- What is seen of a latch on the open door's edge: it frames the bolt and takes the two wood screws that hold the latch.
- Datum: plate's centre, z 0 at its back, positive out of the door, y up.
- Door: recess 57 x 25 mm.
- Behind it: a 1 mm steel plate, 54 x 24 mm, with 6.5 mm holes at y +20 and -20. The two must become one unit at the works, with no extra fasteners and nothing showing in front.
- Bolt: 11 mm wide, 15.5 high, sliding 11 mm through the middle.
- Screws: countersunk at 90 degrees, heads up to 7 mm, shanks up to 5, at y +20 and -20.
- Steamy rooms; satin brass look to match the levers.
- 50,000 a year.

The screw holes do double duty. Collars, 6.4 mm outside and 5.2 inside, are drawn backward from the sheet, pass through the rear plate's holes and are flared to 7 mm behind it. That joins the plates without rivets, and the screws later fill the holes.

Drawing such collars asks for soft steel: DC01, 1.2 mm thick. Satin brass plating gives the colour at less cost than solid brass. One die draws, pierces and blanks; the countersinks, 7.4 mm across, are cut afterwards. They are 1.1 mm deep, so they use nearly the whole thickness and the heads sit flush.

The outline fills the recess at 57 x 25 mm, with 0.8 mm corner radii. The window is 11.4 x 15.9 mm, leaving the bolt 0.2 mm a side: close enough to guide it, loose enough for plating on both.

CAD program (FreeCAD, mm):

```python
"""Faceplate."""

import FreeCAD as App
import Part
from FreeCAD import Vector

PLAY = 0.1  # a side, between cast and stamped pieces
FACE_L, FACE_W, FACE_T, FACE_EDGE = 57, 25, 1.2, 0.8
FACE_PITCH, FACE_HOLE, FACE_SINK = 40, 5.2, 7.4
EYELET_D, EYELET_HEAD, EYELET_T = FACE_HOLE + FACE_T, 7, 0.3  # collars of the screw holes, flared behind the latch plate
SHEET = 1
CORNER = 0.5
BOLT_H = 15.5
BOLT_W = 11
WINDOW = (BOLT_W + 4 * PLAY, BOLT_H + 4 * PLAY, CORNER)
staked = True

screws = [(0, -FACE_PITCH / 2), (0, FACE_PITCH / 2)]


def rounded_box(w, h, r):
    box = Part.makeBox(w, h, FACE_T, Vector(-w / 2, -h / 2, 0))
    return box.makeFillet(r, [e for e in box.Edges if e.BoundBox.ZLength > FACE_T / 2])


window_w, window_h, window_r = WINDOW
window = rounded_box(window_w, window_h, window_r)
plate = rounded_box(FACE_W, FACE_L, FACE_EDGE).cut(window)

flare = (EYELET_HEAD**2 - FACE_HOLE**2) / (EYELET_D**2 - FACE_HOLE**2)
z = 0
for d, length in ((EYELET_D, SHEET), (EYELET_HEAD, EYELET_T) if staked else (EYELET_D, EYELET_T * flare)):
    z -= length
    collars = [Part.makeCylinder(d / 2, length, Vector(x, y, z)) for x, y in screws]
    plate = plate.multiFuse(collars).removeSplitter()

result = plate
for x, y in screws:
    hole = Part.makeCylinder(FACE_HOLE / 2, FACE_T - z, Vector(x, y, z))
    # 90 degree countersink, as deep as its radius
    sink = Part.makeCone(0, FACE_SINK / 2, FACE_SINK / 2, Vector(x, y, FACE_T - FACE_SINK / 2))
    result = result.cut(hole).cut(sink)

Part.show(result)
```
